The lower end of a tall stainless spray boom stands on the front tube of a trolley's frame. This part is the upper half of the clamp there. Origin: the top of the frame tube, x forward, y along the tube, z up.

- Frame tube: round, 25.4 mm, powder-coated; no drilling or welding on it.
- Lower half: a flat plate, 54 × 80 mm, pulled up by four M6 bolts at x ±17, y ±28.
- A stainless rod of 15.9 mm is welded on top at x −14 and carries the boom: 10 kg, hanging 92 mm ahead of the tube. A brace higher up keeps the boom upright.
- The foot mustn't creep backward when the boom is bumped, and its fore-and-aft place must be adjustable by a millimetre or two.
- The boom's clamp is 74.5 mm ahead.
- Constant spray. Yearly: 60.

Welding to a stainless rod in constant spray means 304 here too. The part is laser-cut from 4.76 mm sheet and folded once.

The top is a plate 80 mm wide with four 6.6 mm holes over the lower plate's bolts. If the brace were slack, the boom would bend it at the rod with 100 N × 106 mm = 10.6 N m; across the holes that gives about 42 MPa.

The clamp's own bolts bend it harder: there are two on each side, 17 mm from the line where the plate rests on the tube. M6's usual 10 N m pulls about 8.3 kN per bolt, and 2 × 8.3 kN × 17 mm = 282 N m on a section of 302 mm³ is some 930 MPa, where 304 yields at 210. So the bolts get lock nuts, tightened to only 1.5 N m beyond the nuts' own drag: 1.25 kN each, 42.5 N m and 141 MPa.

Flat plates on a round tube hold it fore and aft by friction only, and the M6 bolts leave 1.3 mm beside the tube. So the plate is folded down in front as an apron, 42 mm deep and standing 17.5 mm clear of the tube. An M6 bolt through a tapped hole in it bears on the tube at the height of its centre. It sets the foot's place before the clamp is tightened, and then takes a backward bump directly.

The fold has a 6 mm inside radius. The bolt holes are drilled and the apron tapped after folding; then the part is passivated.

CAD program (CadQuery, mm):

```python
"""Foot angle."""

import cadquery as cq

SIDES = (-1, 1)
PLATE = 4.76
TUBE = 25.4
HALF = TUBE / 2
CLEAR = {3: 3.4, 4: 4.5, 5: 5.5, 6: 6.6, 8: 9, 10: 11, 12: 12.5, 14: 15.5, 16: 16.5, 22: 22.5, 30: 30.5}
FOOT_PLATE = (54, 80)
FOOT_BOLTS = (17, 28)
APRON_X = 35
APRON_DROP = 42
APRON_R = 6


def folded(t, r):
    """The section of the sheet, with the inside radius r."""
    bend = APRON_X - t - r
    return (
        cq.Workplane("XZ")
        .moveTo(APRON_X, -APRON_DROP)
        .lineTo(APRON_X, -r)
        .tangentArcPoint((bend, t), relative=False)
        .lineTo(-FOOT_PLATE[0] / 2, t)
        .lineTo(-FOOT_PLATE[0] / 2, 0)
        .lineTo(bend, 0)
        .tangentArcPoint((APRON_X - t, -r), relative=False)
        .lineTo(APRON_X - t, -APRON_DROP)
        .close()
    )


FOOT_HOLES = [(a * FOOT_BOLTS[0], b * FOOT_BOLTS[1]) for a in SIDES for b in SIDES]

result = (
    folded(PLATE, APRON_R)
    .extrude(FOOT_PLATE[1] / 2, both=True)
    .faces(">Z")
    .workplane(origin=(0, 0, 0))
    .pushPoints(FOOT_HOLES)
    .hole(CLEAR[6])
    .faces(">X")
    .workplane(origin=(0, 0, -HALF))
    .hole(6)
)
```
